The boom of a 5 t welding positioner has two side plates, 1,560 mm apart inside, and needs a cross beam near its rear end. The beam ties the plates together and carries two hanging lugs, which hold the inner ends of the pins for the tilting cylinders.

Take the boom's centre line and its top edge as datum. The lugs sit with their middles 661 mm either side, and their pins are 332 mm below the top edge. Each pin pushes its lug with up to 91 kN, nearly level and to the rear. A thin deck lies on the boom's top edge and wants two fixing points for M6 screws on the beam, 270 mm either side of centre. One per machine, 40 a year.

The push acts far below the beam, so twist matters more than bending, and a closed section is the right answer. I use S355 square tube, 150 × 150 × 12 mm, sawn to 1,560 mm and welded between the side plates with its top flush under the deck.

The pin lies 332 - 75 = 257 mm below the tube's centre, so each lug twists it with 91 × 0.257 = 23.4 kN m. Over the short piece to the near side plate that is 23.4 × 10⁶ / (2 × 138² × 12) = 51 MPa of shear. Bending is 91 × 0.119 = 10.8 kN m, or 41 MPa. The push itself adds 91,000 / (2 × 138 × 12) = 27 MPa of shear, which in the bottom wall runs the same way as the twist's and makes 78 MPa. Together they make √(41² + 3 × 78²), about 141 MPa, well inside S355.

The 12 mm wall also takes the deck's two M6 threads directly, so no nuts or welded bosses are needed.

CAD program (FreeCAD, mm):

```python
"""Rear beam. x runs across the boom from its centre line; z = 0 is the tube's middle, 75 below the boom's top edge."""

import FreeCAD as App
import Part
from FreeCAD import Vector

RAIL, RAIL_WALL, RAIL_R = 150, 12, 20  # square hollow section
CHEEK_IN = 780
DECK_SCREWS_Y = 270
BOTH = (-1, 1)


def holes(points, d, z0, z1):
    return [Part.makeCylinder(d / 2, z1 - z0, Vector(x, y, z0)) for x, y in points]


def rounded_bar(w, h, r, half_length):
    bar = Part.makeBox(2 * half_length, w, h, Vector(-half_length, -w / 2, -h / 2))
    long_edges = [e for e in bar.Edges if e.BoundBox.XLength > half_length]
    return bar.makeFillet(r, long_edges)


def hollow_section(w, h, wall, r, half_length):
    outer = rounded_bar(w, h, r, half_length)
    inner = rounded_bar(w - 2 * wall, h - 2 * wall, r - wall, half_length)
    return outer.cut(inner)


beam = hollow_section(RAIL, RAIL, RAIL_WALL, RAIL_R, CHEEK_IN)
beam = beam.cut(holes([(s * DECK_SCREWS_Y, 0) for s in BOTH], 6, 0, RAIL))

result = beam
Part.show(result)
```
